- Holds the bearing and seal of a hollow, belt-driven reducer shaft in the side of a robot's forearm.
- Datum: the forearm's outer side face, inward positive.
- The seat is an 80 mm bore. The reducer's face lies at 7 mm, with a 1.5 mm retaining plate on it.
- Ball bearing 25 × 32 × 4, held by that plate. Shaft seal 28 × 35 × 4 on the belt's side.
- Ten M3 screws on a 72 mm circle go into the forearm through housing, plate and reducer. The heads of nine must lie below the datum, where a flat gasket covers six of them. The tenth also holds the cover above it.
- The pulley starts at -4 mm. Belt pull 32 N at peak plus tension, at -8.5 mm.
- Up to 6,300 rpm, greased inside. 400 a year.

There is little depth, so bearing and seal decide the section. They stack in a row: 4 mm of bearing, a 1 mm lip with a 30 mm hole that the outer ring stops on, then 4 mm for the seal. That makes 9 mm from the retaining plate, ending 0.5 mm short of the pulley.

Only a 42 mm boss needs that length. The flange round it is 5.5 mm thick and finishes flush with the forearm, so the gasket lies flat across both.

Nine screw heads sink into 6.2 mm counterbores 3.2 mm deep, with 2.3 mm left under them. The tenth hole is plain, because its longer screw has its head on the cover.

The pull is small, so 6061 is ample. Pilot and bearing seat are turned in one chucking to keep the shaft central, and the part is anodised.

The model, in FreeCAD:

```python
"""J5 input housing. z = 0 is its face on the retaining plate, 5.5 mm inside the forearm's outer side face; +z points outward, toward the belt."""

import math
import FreeCAD as App
import Part
from FreeCAD import Vector

CLEAR = {2.5: 2.9, 3: 3.4, 4: 4.5, 5: 5.5, 6: 6.6, 8: 9}  # ISO 273 medium
FIT = 0.04  # comes off every spigot and shaft that slips into its hole; twice off the large ones
RETAINER = 1.5
BEARINGS = {"6705": (25, 32, 4)}
ABUTMENT = {name: round(outside - (outside - bore_d) / 4) for name, (bore_d, outside, _) in BEARINGS.items()}  # the hole in what an outer ring stops on
QUILL_SEALS = {"J5 belt seal": (28, 35, 4)}  # springless, for low drag
UNIT5 = dict(d=80, circle=72, screw=3, count=10)
CHEEK_OUT = 56
J5_INPUT = 49
J5_HOUSING = dict(thick=CHEEK_OUT - J5_INPUT - RETAINER, web=2.3, boss=42, lip=1, sink=6.2)


def ring(d, count):
    angles = [2 * math.pi * k / count for k in range(count)]
    return [Vector(d / 2 * math.cos(a), d / 2 * math.sin(a), 0) for a in angles]


def rod(places, d, long):
    return [Part.makeCylinder(d / 2, long, p) for p in places]


def turned(profile):
    """Revolves (diameter, z) corners about z."""
    points = [Vector(d / 2, 0, z) for d, z in profile]
    face = Part.Face(Part.makePolygon(points + points[:1]))
    return face.revolve(Vector(0, 0, 0), Vector(0, 0, 1), 360)


def flank(steps, z, inward, lead):
    """(diameter, z) corners along (diameter, length) steps, each outside edge chamfered."""
    points = []
    for k, (d, long) in enumerate(steps):
        rise = [inward * (d - steps[j][0]) / 2 if 0 <= j < len(steps) else 9 for j in (k - 1, k + 1)]
        first, last = (min(lead, r / 2, long / 4) if r > 0.4 else 0 for r in rise)
        if first > 0:
            points.append((d - 2 * inward * first, z))
        points += [(d, z + first), (d, z + long - last)]
        if last > 0:
            points.append((d - 2 * inward * last, z + long))
        z += long
    return points


def stepped(outside, inside, z=0, lead=0.3):
    """A turned body from z upward; outside and inside are (diameter, length) steps."""
    return turned(flank(outside, z, 1, lead) + flank(inside, z, -1, lead)[::-1])


h, (_, outside, wide) = J5_HOUSING, BEARINGS["6705"]
holes, seal = ring(UNIT5["circle"], UNIT5["count"]), QUILL_SEALS["J5 belt seal"][1:]

part = stepped([(UNIT5["d"] - FIT, h["thick"]), (h["boss"], wide + h["lip"] + seal[1] - h["thick"])],
               [(outside, wide), (ABUTMENT["6705"], h["lip"]), seal], lead=0.3)
part = part.cut(rod(holes, CLEAR[UNIT5["screw"]], h["thick"]))
part = part.cut(rod([p + Vector(0, 0, h["web"]) for p in holes[1:]], h["sink"], h["thick"]))

result = part
Part.show(result)
```
